A machine's electrical cabinet has two doors in one opening. This one closes last and carries the lock.

Datum: hinge-side edge of the opening, at mid-height.
- Opening: 728 mm between the jambs, shared equally by the doors; 1,164 mm high between sills that stand behind the doors. A strip on the other door reaches behind this one, which holds it shut.
- Hinges: M4 threads 30 mm in, at heights of ±345 and ±375 mm.
- Mullion behind the doors: from 344 to 384 mm in.
- Lock: barrel 19 mm, fixed by two M4 screws 90 mm apart in height. Its cam reaches 26 mm from the spindle and must grip behind the mullion, while the barrel passes beside it.
- A foam seal, 9 mm wide, lies on the frame behind, round the opening, and presses outwards. An upright tube, 25 mm square, will be welded inside as a stiffener.
- Handled daily, in dust.
- 30 a year.

With the stiffener inside, a flat sheet is enough: 2 mm DC01, laser-cut with all its holes, no folds.

It measures 359.5 x 1,186 mm. That leaves 3 mm at the hinge side and between the doors, and laps each sill by 11 mm, which covers the seal.

The lock's place is tight. Its 20 mm hole lies 30 mm from the free edge, which is 332.5 mm from the datum. The barrel then ends at 342 mm, 2 mm short of the mullion, and the cam reaches 358.5 mm, so it grips 14.5 mm. Nearer the edge the barrel would hit the mullion; farther in the cam would lose grip. Two 4.5 mm holes, 45 mm above and below, fix the handle.

Four more 4.5 mm holes match the hinges. Corners have a 2 mm radius and the outer edges are broken by 0.3 mm for the hand.

The model, in FreeCAD:

```python
"""Locking door, about the middle of its inner face.

x runs from the hinges to the free edge, y along the height and z outward; the brief's datum lies at x = -182.75, y = 0.
"""

import FreeCAD as App
import Part
from FreeCAD import Vector

CLEAR = {3: 3.4, 4: 4.5, 5: 5.5, 6: 6.6, 8: 9, 10: 11, 12: 13.5, 16: 17.5}
EDGE = 0.3  # cut edges that a hand meets are broken so far
CABINET = (400, 800, 1270)
LID_T = 3
JAMB = 36
DOOR_GAP = 3
DOOR_T = 2
HINGE_SCREWS = (30, 30)
HANDLE_SCREWS = 90
LOCK_BARREL = 19
HINGE_PITCH = 720
HANDLE_IN = 30
Z = Vector(0, 0, 1)


def row(count, pitch, middle=0):
    return [middle + (k - (count - 1) / 2) * pitch for k in range(count)]


def drill(piece, d, points, depth, into=Z):
    return piece.cut([Part.makeCylinder(d / 2, depth, Vector(*p), into) for p in points])


def break_edges(piece, edge, ways=(Z, -Z)):
    """Chamfers the outlines of the faces that lie farthest along these ways; without edge, the piece stays as it is cut."""
    if not edge:
        return piece
    outlines = []
    for way in ways:
        face = max(piece.Faces, key=lambda f: f.CenterOfMass.dot(way))
        outlines += face.OuterWire.Edges
    return piece.makeChamfer(edge, outlines)


def slab(size, r):
    """A plate that lies on z, with corners of radius r."""
    plate = Part.makeBox(size[0], size[1], size[2], Vector(-size[0] / 2, -size[1] / 2, 0))
    corners = [e for e in plate.Edges if abs(e.CenterOfMass.z - size[2] / 2) < 1e-6]
    return plate.makeFillet(r, corners)


CABINET_WALL_H = CABINET[2] - 2 * LID_T
DOOR = ((CABINET[1] - 2 * JAMB - 3 * DOOR_GAP) / 2, CABINET_WALL_H - 2 * JAMB - 2 * DOOR_GAP, DOOR_T)

piece = slab(DOOR, 2)
piece = break_edges(piece, EDGE)
piece = drill(piece, CLEAR[4], [(HINGE_SCREWS[0] - DOOR_GAP - DOOR[0] / 2, y, 0) for hinge in row(2, HINGE_PITCH) for y in row(2, HINGE_SCREWS[1], hinge)], DOOR_T)
piece = drill(piece, CLEAR[4], [(DOOR[0] / 2 - HANDLE_IN, y, 0) for y in row(2, HANDLE_SCREWS)], DOOR_T)
piece = drill(piece, LOCK_BARREL + 1, [(DOOR[0] / 2 - HANDLE_IN, 0, 0)], DOOR_T)

result = piece
Part.show(result)
```
